Eight thousand of these a year form the top and bottom members of small framed cabinet doors, 269 x 360 x 18 mm, for a steamy bathroom. Each joins two uprights that are 35 mm wide and stand 199 mm apart, and holds one edge of a 6 mm panel that lies in the middle of the door's thickness and ends 31.5 mm from the door's outer edge. The finished door weighs about 1 kg and hangs from one upright, while the hand pulls at the other.

The panel's edge sets the groove. With the rail 35 mm high, to match the uprights, a groove 4 mm deep leaves the panel 0.5 mm of room to swell in damp air. It is 6.2 mm wide for a 6 mm panel and runs the whole length, so the router makes it in one pass.

The rail is planed beech, 18 mm thick and 229 mm long, with its long edges eased by 1 mm so that paint holds and the seams look intended.

Each end has a stub tenon 15 mm long, which stays within the 35 mm upright. It is 6 mm thick, a third of the rail, and fits a mortise as wide as the groove with 0.2 mm for glue. The groove cuts its height to 31 mm, and its two cheeks still give 2 x 31 x 15 = 930 mm² of glue, ample for a 1 kg door.

The model, in FreeCAD:

```python
"""Outer rail."""

import FreeCAD as App
import Part
from FreeCAD import Vector

CAB_W = 582
BOARD, EASE = 18, 1  # thickness of boards and rails, radius of their edges
INNER_W = CAB_W - 2 * BOARD
GAP, HINGE_GAP, MEMBER = 2, 3, 35  # MEMBER: width of stiles and rails
PANEL_T = 6
GROOVE_W = 6.2
GROOVE_D = 4
TENON_L = 15
DOOR_W = INNER_W / 2 - HINGE_GAP - GAP / 2
RAIL_L = DOOR_W - 2 * MEMBER


def centred_box(length, thick, high, centre=Vector(0, 0, 0)):
    """Box around its centre."""
    corner = centre - Vector(length / 2, thick / 2, high / 2)
    return Part.makeBox(length, thick, high, corner)


def rail(length, thick, high):
    """Planed hardwood along x, with eased edges."""
    blank = centred_box(length, thick, high)
    long_edges = [e for e in blank.Edges if abs(e.tangentAt(e.FirstParameter).x) > 0.99]
    return blank.makeFillet(EASE, long_edges)


grooves = [1]

cheeks = [  # cheeks of the tenons
    centred_box(
        TENON_L,
        BOARD,
        MEMBER,
        Vector(end * (RAIL_L + TENON_L) / 2, side * (PANEL_T + BOARD) / 2, 0),
    )
    for end in (-1, 1)
    for side in (-1, 1)
]
groove = [
    centred_box(DOOR_W, GROOVE_W, 2 * GROOVE_D, Vector(0, 0, edge * MEMBER / 2))
    for edge in grooves
]

result = rail(RAIL_L + 2 * TENON_L, BOARD, MEMBER).cut(cheeks).cut(groove).removeSplitter()
Part.show(result)
```
